A clear cover is needed over the display of an indoor instrument, flush with the front of its 2 mm aluminium wall. Measured from that front, the wall has a 55.5 × 31 mm rebate, 1.3 mm deep with 0.8 mm corner radii, round a through opening of 53 × 28.5 mm; a 0.2 mm adhesive tape lies on the ledge, and the display's glass is 3 mm down. The cover must keep off the glass when a thumb pushes with 100 N, at −10 to 55 °C, and 3,000 a year are wanted.

A thumb's push decides the thickness. With its edges simply supported, a 2 mm acrylic plate over the 28.5 mm span bends by 0.18 × 100 × 28.5² / (3,000 × 2³) = 0.6 mm, and the display is 1 mm below it. Even if the acrylic loses a quarter of its stiffness at 55 °C, it bends by only 0.8 mm.

The ledge has room for only 1.1 mm above the tape. A plain 1.1 mm plate would have only about a sixth of the bending stiffness. So I step the lens: a 1.1 mm rim rests on the tape, and a 0.9 mm plug fills the opening down to the wall's inner face.

Injection moulding gives this step without machining. Both outlines have 1° of draft away from the step. The rim is 55.2 × 30.7 mm, 0.15 mm clear on each side; over the 35 K from 20 to 55 °C acrylic of this length grows by about 0.14 mm, and the two sides together leave 0.3 mm. The plug has 0.3 mm clearance on each side, and the corner where it meets the rim is rounded.

The part in CadQuery (millimetres):

```python
"""Lens. z = 0 is the rim's underside, which rests on the tape; the front is at z = 1.1."""

import cadquery as cq

DRAFT = 1
ROOT_R = 0.3
WINDOW_L = 55.5
WINDOW_W = 31
WINDOW_R = 0.8
LEDGE = 1.25
LENS_T = 2
LENS_RIM = 1.1
LENS_PLAY = 0.3
LENS_L, LENS_W = WINDOW_L - LENS_PLAY, WINDOW_W - LENS_PLAY
VIEW_L = WINDOW_L - 2 * LEDGE
VIEW_W = WINDOW_W - 2 * LEDGE

rim = (
    cq.Workplane("XY")
    .placeSketch(cq.Sketch().rect(LENS_L, LENS_W).vertices().fillet(WINDOW_R))
    .extrude(LENS_RIM, taper=DRAFT)
)
view = (
    cq.Workplane("XY")
    .workplane(invert=True)
    .placeSketch(
        cq.Sketch()
        .rect(VIEW_L - 2 * LENS_PLAY, VIEW_W - 2 * LENS_PLAY)
        .vertices()
        .fillet(WINDOW_R)
    )
    .extrude(LENS_T - LENS_RIM, taper=DRAFT)
)
lens = (
    rim.union(view)
    .edges(
        cq.selectors.BoxSelector(
            (-VIEW_L / 2, -VIEW_W / 2, -0.01),
            (VIEW_L / 2, VIEW_W / 2, 0.01),
            boundingbox=True,
        )
    )
    .fillet(ROOT_R)
)

result = lens
```
